- Takes hot propane vapour, at about 75 °C, from a chiller's compressor to a fixed tee.
- Datum: the centre of the compressor's outlet socket, at its mouth, which faces up.
- The tee's socket faces down. Its mouth lies 62 mm to the right, 25 mm forward and 76 mm up.
- Both sockets take 6.35 mm tube, 7 mm deep, for brazing.
- The compressor runs at 2,000 to 6,500 rpm on rubber mounts and can move 1 mm before its stops. The tee doesn't move.
- Pressure: 25 bar at worst.
- Room: a side panel 74 mm to the right, fans 47 mm in front, a shelf 163 mm above. A filter drier lies under the tee, its body 93 mm below the datum, its upright valve 12 mm in front of the tee's axis. The compressor's shell is 60 mm across and ends 17.5 mm below the datum.
- Yearly need: 600.

The ends are only 112 mm apart, but one shakes and the other stands still. A short tube would put that movement into its brazed joints. I use about 320 mm of tube instead: up from the compressor, across to the right, down beside it, round a U and up to the tee.

The upright legs bend when the compressor rocks sideways or forward. The 62 mm run across bends when it moves up and down.

Soft copper of 6.35 x 0.7 mm fits both sockets, brazes well and is formed on the CNC bender. All bends have a radius of 12.5 mm, about two diameters. The tee stands 25 mm forward, exactly twice that, so the U is one continuous bend.

Pressure decides little. Where a bend thins the outer wall to about 0.56 mm, 25 bar gives 2.5 MPa x 5.8 / (2 x 0.56) = 13 MPa, against some 200 MPa tensile strength.

CAD program (FreeCAD, mm):

```python
"""Discharge loop.

The origin lies on the floor, under the middle of the chiller's front face; x runs right, y back and z up.
The brief's datum, the mouth of the compressor's socket, is at (25, 190, 152).
"""

import math
import FreeCAD as App
import Part
from FreeCAD import Vector

PLATE = 1.5
FOOT_H = 10
DECK = FOOT_H + PLATE
LINE_D = 6.35
TUBE_WALL = 0.7
LAP = 7
MOUNT = (16, 15)
COMPRESSOR = Vector(25, 190, DECK + MOUNT[1])
SOCKET_Z = 152
LINE_X = 87
LINE_R = 12.5
TEE_Z = 240
RISER_Y = COMPRESSOR.y - 2 * LINE_R
TOP_Z = 182
BOTTOM_Z = 100


def discharge_loop():
    """Up from the compressor, across, down, and round a U-bend into the riser."""
    x, y, r = COMPRESSOR.x, COMPRESSOR.y, LINE_R
    k = r * (1 - math.sqrt(0.5))  # from a corner's sides to the middle of its arc
    start = Vector(x, y, SOCKET_Z - LAP)
    up = Vector(x, y, TOP_Z - r)
    across = Vector(x + r, y, TOP_Z)
    across_end = Vector(LINE_X - r, y, TOP_Z)
    down = Vector(LINE_X, y, TOP_Z - r)
    down_end = Vector(LINE_X, y, BOTTOM_Z + r)
    riser = Vector(LINE_X, RISER_Y, BOTTOM_Z + r)
    end = Vector(LINE_X, RISER_Y, TEE_Z - 5)
    curves = [
        Part.LineSegment(start, up),
        Part.Arc(up, Vector(x + k, y, TOP_Z - k), across),
        Part.LineSegment(across, across_end),
        Part.Arc(across_end, Vector(LINE_X - k, y, TOP_Z - k), down),
        Part.LineSegment(down, down_end),
        Part.Arc(down_end, Vector(LINE_X, y - r, BOTTOM_Z), riser),
        Part.LineSegment(riser, end),
    ]
    return Part.Wire([c.toShape() for c in curves])


def tube(path, start, direction, d, bore):
    outer, inner = [
        path.makePipeShell([Part.Wire([Part.Circle(start, direction, size / 2).toShape()])], True, False)
        for size in (d, bore)
    ]
    return outer.cut(inner)


d = LINE_D
start = Vector(COMPRESSOR.x, COMPRESSOR.y, SOCKET_Z - LAP)

result = tube(discharge_loop(), start, Vector(0, 0, 1), d, d - 2 * TUBE_WALL)
Part.show(result)
```
